The top of a floor-standing dock opens so that its water tanks can be lifted out, and this part covers that opening. All positions are from the hinge axis. The body below is 427 mm wide, with a bowed front 266 mm ahead and its top edge 1.6 mm above the axis. Two 3 mm pins lie on the axis, 100 mm either side of the middle, each between lugs 25 mm apart. Below each pin is a trough 25 mm wide, its floor 29.8 mm below the axis, whose front wall, 20 mm ahead, can act as a stop; the part should rest open just past upright. A fixed ledge begins 4.5 mm ahead of the axis, with a 242 mm gap in the middle that ends 7.8 mm behind the axis; the ledge's underside is 2.9 mm below the axis. A liner panel of 360 × 208 mm closes the underside from 19 to 227 mm ahead, its floor 0.6 mm above the axis; at each hinge it has a slot 26 mm wide, from its back edge to 81 mm ahead. A hand may push the open front edge back with 20 N. We need 200,000 a year.

This is a wide, visible panel that gets knocked, so I mould it in PC-ABS. The top is 3 mm thick, with eleven ribs 1.8 mm thick and 3 mm deep underneath. The ribs end at the liner's floor, which hides them. Without draft they would drag in the mould, and so would the inside of the edge, the panel's back edge, the outline of its tongue and the tongue's four notches for the lugs; all have 0.6° a side.

The edge overhangs the body by 1.5 mm at the front and sides and covers the seam. It slopes both ways from a ridge, which is also the mould's parting line; along the back, that line drops to the underside. At the back, a tongue passes through the gap in the ledge to reach the pins.

Each hinge has three knuckles, 24 mm over all, between its lugs. Their tails swing down in the trough and meet its front wall at 101°, so the lid stays open by its own weight. The tails bear on the upright wall 20 mm below the axis. A 20 N push at 267 mm gives 267 N there, about 45 N on each of six.

Knuckles 3.5 mm thick throughout would be thicker than the 3 mm top that they join, and six sink marks about 80 mm long would show on it. So they are 1.8 mm thick, 60% of the top, wherever they join it; only the tails behind it widen to 3.5 mm, and the outer two taper again to 2.3 mm, to clear the round corners of the trough. The outer two are thinned on their inner sides, which keeps them 0.5 mm from the lugs. The push bends the thin part most 17 mm ahead of the pins: 20 N at 250 mm is 0.83 N m on each of six. With its share of the top, each has a section modulus of about 55 mm³ there, so it sees about 15 MPa; PC-ABS yields at about 50 MPa.

The model, in CadQuery:

```python
"""Lid, shut. The hinge axis runs along x at y = 212, z = 571.4; the front is toward -y."""

from math import atan, radians, tan
import cadquery as cq

DRAFT = 1
RIB_DRAFT = 0.6


def tand(angle):
    return tan(radians(angle))


DOCK_W, DOCK_H, DOCK_DEPTH, RAMP_Y = 430, 578, 448, -200
FRONT_Y, CORNER_Y, SEAM_Y, BACK_Y = -54, -32, -5, RAMP_Y + DOCK_DEPTH
FRONT_CORNER_R, BACK_CORNER_R, OVERHANG = 16, 85, 1.5
LID_Z = 573.2
LID_T = 3
LID_END_Y = 207
HINGE_X = 100
HINGE_Y = 212
HINGE_Z = 571.4
HINGE_W = 25
KNUCKLE_W = 3.5
KNUCKLE_ROOT_W = 1.8  # where a knuckle joins the top: 60% of LID_T, against sink marks
LID_TAIL = (23.5, -15.8)


def level(z):
    return cq.Workplane("XY", origin=(0, 0, z))


def dock_plan(inset=0):
    """Bowed in front, widest at SEAM_Y, with flanks that draw in to two large corners."""
    half = DOCK_W / 2 - OVERHANG - inset
    nose, tail = half - (SEAM_Y - CORNER_Y) * tand(1.5), half - (BACK_Y - SEAM_Y) * tand(DRAFT)
    front, back = CORNER_Y + inset * 0.8, BACK_Y - inset
    outline = (
        cq.Workplane("XY")
        .moveTo(-nose, front)
        .threePointArc((0, FRONT_Y + inset), (nose, front))
        .lineTo(half, SEAM_Y)
        .lineTo(tail, back)
        .lineTo(-tail, back)
        .lineTo(-half, SEAM_Y)
        .close()
    )
    return (
        cq.Sketch()
        .face(outline.val())
        .vertices("<Y")
        .fillet(FRONT_CORNER_R - inset)
        .reset()
        .vertices(">Y")
        .fillet(BACK_CORNER_R - inset)
        .reset()
    )


KNUCKLES = [side * HINGE_X + k * ((HINGE_W - KNUCKLE_W) / 2 - 0.5) for side in (1, -1) for k in (-1, 0, 1)]
LUGS = [side * HINGE_X + k * (HINGE_W + KNUCKLE_W) / 2 for side in (1, -1) for k in (-1, 1)]
TONGUE_HALF = max(LUGS) + 6
TAIL_TOP = [(27.5, -3.4), (7, -3.4), (3.2, 1.8), (2.2, 4.1)]


def knuckle_outline(x, inset=0):
    """Thin as far as the top reaches, the two outer ribs on their inner sides only. The tails of these two thin out, to clear the round corners of their trough."""
    half, off = KNUCKLE_W / 2, x - HINGE_X * (1 if x > 0 else -1)
    thin = (KNUCKLE_W - KNUCKLE_ROOT_W) / (1 if abs(off) > 1 else 2)

    def flank_of(side):
        if side * off > 1:
            y1, less1, y2, less2 = 8, 0, 16, 1.2
        else:
            y1, less1, y2, less2 = 3, thin, 8, 0
        # the inset moves the sloping stretch along y, so that its corners stay sharp
        slide = inset * tan(atan((less1 - less2) / (y2 - y1)) / 2)
        stations = [(-100, less1), (y1 + slide, less1), (y2 + slide, less2), (100, less2)]
        return [(x + side * (half - less - inset), HINGE_Y + y) for y, less in stations]

    return flank_of(1) + flank_of(-1)[::-1]


under, tail = DOCK_H - LID_T, HINGE_Y + 2.5
rim = LID_Z + 2.6

lid = level(rim).placeSketch(dock_plan(-OVERHANG)).extrude(DOCK_H - rim, taper=35)
lid = lid.union(level(rim).placeSketch(dock_plan(-OVERHANG)).extrude(LID_Z - rim, taper=12))
lid = lid.cut(level(LID_Z).placeSketch(dock_plan(1.6)).extrude(under - LID_Z, taper=RIB_DRAFT))

# the back edge, with a tongue for the hinges
extent_h = DOCK_H - LID_Z + 2
extent = (
    level(LID_Z - 1)
    .center(0, (LID_END_Y - 100) / 2)
    .rect(500, LID_END_Y + 100)
    .extrude(extent_h, taper=RIB_DRAFT)
)
tongue = (
    level(LID_Z - 1)
    .center(0, tail / 2)
    .rect(2 * TONGUE_HALF, tail)
    .extrude(extent_h, taper=RIB_DRAFT)
)
lid = lid.intersect(extent.union(tongue))

# ribs and knuckles
lid = lid.union(
    level(under)
    .pushPoints([(x, 88) for x in (-175, -125, -40, 40, 125, 175)])
    .rect(1.8, 196)
    .extrude(-3, taper=RIB_DRAFT)
)
lid = lid.union(
    level(under)
    .pushPoints([(0, y) for y in range(-10, 190, 49)])
    .rect(350, 1.8)
    .extrude(-3, taper=RIB_DRAFT)
)

knuckle_side = [(-80, 4.1), (-55, -4.9), (-16.5, -4.9), (-4, -16.5), (8, -17.3), (19.6, -16.6), LID_TAIL, *TAIL_TOP]
knuckle = (
    cq.Workplane("YZ")
    .polyline([(HINGE_Y + y, HINGE_Z + z) for y, z in knuckle_side])
    .close()
    .extrude(200, both=True)
)
knuckle_h = DOCK_H - (HINGE_Z - 20)
for x in KNUCKLES:
    rib = (
        level(HINGE_Z - 20)
        .polyline(knuckle_outline(x, knuckle_h * tand(RIB_DRAFT)))
        .close()
        .workplane(offset=knuckle_h)
        .polyline(knuckle_outline(x))
        .close()
        .loft(ruled=True)
    )
    lid = lid.union(rib.intersect(knuckle))

# slots for the lugs, wider toward the top
flare = 2 * LID_T * tand(RIB_DRAFT)
lid = lid.cut(
    level(DOCK_H)
    .pushPoints([(x, tail) for x in LUGS])
    .rect(KNUCKLE_W + 1 + flare, 10 + flare)
    .extrude(-LID_T, taper=RIB_DRAFT)
)

# hinge pin
lid = lid.cut(
    cq.Workplane("YZ", origin=(-120, 0, 0))
    .center(HINGE_Y, HINGE_Z)
    .circle(3.2 / 2)
    .extrude(240)
)

result = lid
```
